A chart recorder's pen is pulled by a cord loop between two pulleys. One sits on a gearmotor, the other on a potentiometer that reports the position. This part holds both units.

- Datum: the gearmotor's shaft. The potentiometer's shaft is 228 mm to the left at the same height.
- Gearmotor: 180 g, 12 mm boss, two M3 screws 15.5 mm either side and 7 mm below the shaft.
- Potentiometer: M7 bush with a nut.
- Support: two upright flanges in one plane, with screws of 2.9 mm at 17.5 and 228.5 mm to the left, each 33 and 53 mm below the datum.
- The part bears on the flanges' rear faces. The cord runs 10.5 mm in front of these, with up to 30 N in each strand.
- The cord must be tightened at assembly and stay tight.
- 300 a year.

Both units go on one plate, so the distance between pulleys doesn't depend on where the flanges end up. The potentiometer's hole is a slot with 2 mm of travel: slide it to tighten the cord, then lock the nut.

Two strands of 30 N pull 11.25 mm in front of the plate's middle, 675 N mm. The plate is 85 mm high and 1.5 mm thick; at the motor's 12.3 mm hole 27 mm³ remain, so 25 MPa. Flat steel is enough, with no folded edges.

It measures 261.5 x 85 mm, reaching just past both units and down to the lower screws. The motor's shaft lies only 17.5 mm beyond the right flange's screws.

All holes and the slot come from one laser cut, so their positions hold without a jig. Paint protects the DC01 sheet.

CAD program (CadQuery, mm):

```python
"""Pen bridge, seen from the front: x to the right, y up, z toward the cord.

The gearmotor's shaft, the brief's datum, is at x = 80, y = 175. The face at z = 1.5 bears on the flanges.
"""

import cadquery as cq

CLEAR_M3 = 3.4
SHEET = 1.5
BUSH_HOLE = 7.3
BAY_X = -43
BAY_W = 188
BAY = (BAY_X - BAY_W / 2, BAY_X + BAY_W / 2)
BRIDGE_SCREWS = (122, 142)
CHEEK_SCREW_OUT = 11.5
CORD_Z = 175
PULLEY_X = (80, -148)
CORD_TAKE_UP = 2
BRIDGE_X, BRIDGE_Z, SERVO_SCREWS = (-157.5, 104), (113, 198), [(s * 15.5, -7) for s in (-1, 1)]
CHEEK_SCREW_X = (BAY[0] - CHEEK_SCREW_OUT, BAY[1] + CHEEK_SCREW_OUT)

bridge = (
    cq.Workplane("XY")
    .moveTo(sum(BRIDGE_X) / 2, sum(BRIDGE_Z) / 2)
    .rect(BRIDGE_X[1] - BRIDGE_X[0], BRIDGE_Z[1] - BRIDGE_Z[0])
    .extrude(SHEET)
    .edges("|Z")
    .fillet(3)
    .faces(">Z")
    .workplane(origin=(0, 0, 0))
    .pushPoints([(PULLEY_X[0], CORD_Z)])
    .hole(12.3)
    .pushPoints([(PULLEY_X[0] + x, CORD_Z + z) for x, z in SERVO_SCREWS]
                + [(x, z) for x in CHEEK_SCREW_X for z in BRIDGE_SCREWS])
    .hole(CLEAR_M3)
    .pushPoints([(PULLEY_X[1], CORD_Z)])
    .slot2D(CORD_TAKE_UP + BUSH_HOLE, BUSH_HOLE)
    .cutThruAll()
)

result = bridge
```
